- Closes the encoder chamber in the underside of a motor's base, and comes off for service.
- Measured up from the base's underside, which stands flat on the machine: the seat is a round recess, 107 mm across, with its face at 2.8 mm. Nothing may reach below the underside.
- Threads in the seat: four M3 on a 95 mm circle.
- Chamber: 82.6 mm across, with one pocket that runs out to radius 51.7.
- A neck of 42 mm diameter turns in the middle at up to 5 rev/s. Above the seat its flange starts at 3.5 mm.
- No load but handling. Clean-room air, wiped with isopropanol.
- 300 needed a year.

This is a flat disc, so it is laser-cut from sheet steel, tumbled and nickel-plated against rust.

Depth sets the sheet. The recess has 2.8 mm for cover and screw heads, and M3 button heads are 1.65 high. With 0.91 mm sheet the heads stay 0.24 mm inside the base; 1.5 mm sheet would push them 0.35 out, and the motor would stand on its screws.

The disc is 106 mm across. That drops into the recess with 0.5 mm all round and still covers the pocket by 1.3 mm. The middle hole is 43 mm, 0.5 clear of the turning neck: close enough to keep dirt out, without touching. Four 3.4 mm holes take the screws.

The model, in CadQuery:

```python
"""Bottom cover. z = 0 is its own lower face, which lies 1.89 mm above the base's underside."""

import cadquery as cq

CLEAR = {2.5: 2.9, 3: 3.4, 4: 4.5}
COVER_D = 106
COVER_T = 0.91
COVER_CIRCLE = 95
NECK_D = 42
SEAL_GAP = 0.5

result = (
    cq.Workplane("XY")
    .circle(COVER_D / 2)
    .circle(NECK_D / 2 + SEAL_GAP)
    .extrude(COVER_T)
    .faces(">Z")
    .workplane(origin=(0, 0, COVER_T))
    .polarArray(COVER_CIRCLE / 2, 45, 360, 4)
    .hole(CLEAR[3])
)
```
